- Closes the rear opening of a painting robot's elbow and comes off when the plugs inside are serviced.
- Datum: centre of the housing's rear face, Z outward. The face is 134 wide and 148 high, its corners cut off by about 13.
- Four M5 threads at (±53, ±60).
- A 1.5 mm sponge gasket lies on the face and must be squeezed to 1 mm.
- Four cable plugs, within 42 mm of the centre, stand out to z = 6. Their leads turn back toward the centre and reach z = 24.
- Overspray and washing, IP65; paint should find few pockets.
- It moves with the arm, so mass counts.
- 300 a year.

Only the middle needs depth, for the leads that turn back at z = 24. The cover is therefore a shallow 12 mm lid with a Ø104 bulge, 29 mm high from the rim. With the 1 mm joint gap, the bulge's inner roof is at z = 25.5 and its inside radius is about 47 mm, so plugs and leads clear it.

That shape suits a sand casting in A356: light, drafted, 4.5 mm thick over the lid, and without the press tool that a drawn sheet cover would need. The outer edges are rounded so that paint washes off.

The joint face is milled back by 1 mm except for a Ø8.5 land round each screw. The lands meet the housing and fix the gasket's squeeze. The rim is 6 mm wide for the sponge. The screw heads sit in grooves that open toward the corners, so that they drain instead of holding paint. Each seat is milled 1.5 mm below its groove's cast floor. A plain Ø10 counterbore would keep a ring of paint there, 0.75 mm wide round the head, so the seat's cutter runs on out through the corner at the same depth. That leaves 5 mm of metal over the rim.

CAD program (FreeCAD, mm):

```python
"""Rear cover. Z = 0 is its milled rim, 1 mm outside the housing's rear face; the lands reach that face at Z = -1."""

import math
import FreeCAD as App
import Part
from FreeCAD import Vector


def grid(xs, ys):
    return [(x, y) for x in xs for y in ys]


DRAFT = math.tan(math.radians(1.1))  # 1.1 degrees of draft, for the machining stock and the screw grooves
GASKET_GAP = 1
STOP_LAND = 1.5
CLEARANCE = 5.5  # M5
COUNTERBORE = 10

COVER_WALL = 4.5
SCALLOP_W = 11.5
ELBOW_W = 134
ELBOW_LOW = 102
ELBOW_TOP = (245, 250)
REAR_COVER_H, BULGE_H, BULGE_D = 12, 29, 104
REAR_BOLTS = grid((-53, 53), (-60, 60))
REAR_GRIP = 6  # clamped thickness, from the housing's rear face


def outline(circles, inset, z):
    """The wire round arcs (x, y, r) and their common tangents, counterclockwise."""
    circles = [(x, y, r - inset) for x, y, r in circles]
    normals = []
    for (x0, y0, r0), (x1, y1, r1) in zip(circles, circles[1:] + circles[:1]):
        ratio = (r0 - r1) / math.hypot(x1 - x0, y1 - y0)
        normals.append(math.atan2(y1 - y0, x1 - x0) - math.acos(ratio))
    edges = []
    for k, (x, y, r) in enumerate(circles):
        a, b, (nx, ny, nr) = normals[k - 1], normals[k], circles[(k + 1) % len(circles)]
        sweep = (b - a) % math.tau
        points = [Vector(x + r * math.cos(t), y + r * math.sin(t), z) for t in (a, a + sweep / 2, b)]
        edges.append(Part.Arc(*points).toShape())
        onward = Vector(nx + nr * math.cos(b), ny + nr * math.sin(b), z)
        edges.append(Part.LineSegment(points[2], onward).toShape())
    return Part.Wire(edges)


def oblong(w, h, r):
    return [(i * (w / 2 - r), j * (h / 2 - r), r) for i, j in ((1, -1), (1, 1), (-1, 1), (-1, -1))]


def tiers(circles, levels):
    """A ruled loft through one outline at several (z, inset)."""
    return Part.makeLoft([outline(circles, inset, z) for z, inset in levels], True, True)


def round_top(shape, z, radius):
    return shape.makeFillet(radius, [e for e in shape.Edges if e.CenterOfMass.z > z - 0.01])


def dome(r, levels):
    (z0, inset0), (z1, inset1) = levels
    return Part.makeCone(r - inset0, r - inset1, z1 - z0, Vector(0, 0, z0))


def rods(d, z0, z1):
    """A cylinder at each screw."""
    return [Part.makeCylinder(d / 2, z1 - z0, Vector(x, y, z0)) for x, y in REAR_BOLTS]


def sideways(shape):
    """A copy of the shape at each screw, turned to open to the side."""
    return [shape.rotated(Vector(0, 0, 0), Vector(0, 0, 1), a).translated(Vector(x, y, 0))
            for (x, y), a in zip(REAR_BOLTS, REAR_SCALLOPS)]


COVER_STOCK = 2.5
REAR_OUTLINE = oblong(ELBOW_W, ELBOW_TOP[1] - ELBOW_LOW, 20)
REAR_SCALLOPS = (225, 135, 315, 45)  # the ways in which the screws' grooves and seats open

# The form, carried on down through the machining stock
form = tiers(REAR_OUTLINE, [(-COVER_STOCK, -DRAFT * COVER_STOCK), (REAR_COVER_H, 0.4)])
form = round_top(form, REAR_COVER_H, 8)
bulge = dome(BULGE_D / 2, [(REAR_COVER_H - 2, 0), (BULGE_H, 1.5)])
form = form.fuse(round_top(bulge, BULGE_H, 11)).removeSplitter()

# The screws lie in grooves that open to the side
groove = tiers([(0, 0, SCALLOP_W / 2), (20, 0, SCALLOP_W / 2 + 2)], [(REAR_GRIP + 0.5, 0), (100, -100 * DRAFT)])
form = form.cut(sideways(groove))

# The core, with a boss left round each screw
core = tiers(REAR_OUTLINE, [(-COVER_STOCK - 1, 6), (REAR_COVER_H - COVER_WALL, 6.3)])
core = round_top(core, REAR_COVER_H - COVER_WALL, 3)
hollow = dome(BULGE_D / 2, [(REAR_COVER_H - COVER_WALL - 1, COVER_WALL), (BULGE_H - COVER_WALL, COVER_WALL + 1.5)])
core = core.fuse(round_top(hollow, BULGE_H - COVER_WALL, 7)).removeSplitter()
core = core.cut(rods(2 * 10.5, -10 - GASKET_GAP, REAR_COVER_H - GASKET_GAP))

cover = form.cut(core)

# The rim is cut back for the gasket, except for a land round each screw
milled = Part.makeBox(800, 800, 10, Vector(-400, -400, -10))
cover = cover.cut(milled.cut(rods(CLEARANCE + 2 * STOP_LAND, -GASKET_GAP, 1)))

# Clearance holes
cover = cover.cut(rods(CLEARANCE, -1 - GASKET_GAP, REAR_GRIP + 1 - GASKET_GAP))

# The heads' seats run on out to the side, so that they drain
seat_z = REAR_GRIP - GASKET_GAP
seat = tiers([(x, 0, COUNTERBORE / 2) for x in (0, 20)], [(seat_z, 0), (seat_z + 30, 0)])
cover = cover.cut(sideways(seat))

result = cover.removeSplitter()
Part.show(result)
```
